Inside a robot's forearm, a sleeved bundle of lines 24.8 mm across comes down vertically and must be tied fast, so that its twisting ends there. Its axis lies 73.7 mm in front of the elbow axis, and the tie, 4.8 mm wide, belongs 52 mm above the forearm plate; two M4 threads in the plate are 71 mm in front of the same axis, 14 mm either side of the middle. The elbow drive fills the space up to 58 mm and a recess for a spanner begins at 90 mm, the bundle pulls sideways with up to 50 N, and 500 arms are built a year.

The tie point is above the plate and just beside the bundle, so an angle bent once from sheet reaches it: foot under the bundle, upright in front of it. It is laser cut from DC01, bent, tumbled and zinc plated. Tumbling takes the burrs off the edges near the sleeve.

The upright's rear face touches the sleeve, 86.1 mm from the elbow axis, and the foot runs 26 mm back, so the part stays between drive and spanner recess. It is 42 mm wide and 62 mm high.

Two slots, 2.5 x 6 mm, stand just outside the bundle's width at 52 mm height. The tie passes through them and draws the bundle flat against the sheet.

50 N at 52 mm is 2.6 N m at the foot. Between its screw holes and edges 33 x 1.9 mm of section is left, which gives about 130 MPa at most, and this steel bears that.

The model, in CadQuery:

```python
"""Harness bracket; x counts from the upright's front face, 88 mm in front of the elbow axis, and z from the top of the forearm plate."""

import cadquery as cq

LOOP_R = 12.4
TIE_SLOT = (6, 2.5)
STEEL_T = 1.9
BRACKET_X, BRACKET_W, BRACKET_H, BRACKET_FOOT, BRACKET_BEND, BRACKET_TIE_Z = 88, 42, 62, 26, 2, 52
CLEAR = {3: 3.4, 4: 4.5, 5: 5.5, 6: 6.6, 10: 11}

BRACKET_SCREWS = [(BRACKET_X - 17, side * 14) for side in (-1, 1)]
TIE_SLOTS_Y = [side * (LOOP_R + TIE_SLOT[1] / 2) for side in (-1, 1)]

bend = BRACKET_BEND + STEEL_T  # outer radius

bracket = (
    cq.Workplane("XZ")
    .moveTo(-BRACKET_FOOT, 0)
    .lineTo(-bend, 0)
    .tangentArcPoint((0, bend), relative=False)
    .lineTo(0, BRACKET_H)
    .lineTo(-STEEL_T, BRACKET_H)
    .lineTo(-STEEL_T, bend)
    .tangentArcPoint((-bend, STEEL_T), relative=False)
    .lineTo(-BRACKET_FOOT, STEEL_T)
    .close()
    .extrude(BRACKET_W / 2, both=True)
    .edges("(|X and >Z) or (|Z and <X)")
    .fillet(3)
)

tie_slots = (
    cq.Workplane("YZ")
    .pushPoints([(y, BRACKET_TIE_Z) for y in TIE_SLOTS_Y])
    .rect(*TIE_SLOT[::-1])
    .extrude(-STEEL_T)
    .edges("|X")
    .fillet(0.5)
)
bracket = bracket.cut(tie_slots)

screws = (
    cq.Workplane("XY", origin=(-BRACKET_X, 0, 0))
    .pushPoints(BRACKET_SCREWS)
    .circle(CLEAR[4] / 2)
    .extrude(STEEL_T)
)
result = bracket.cut(screws)
```
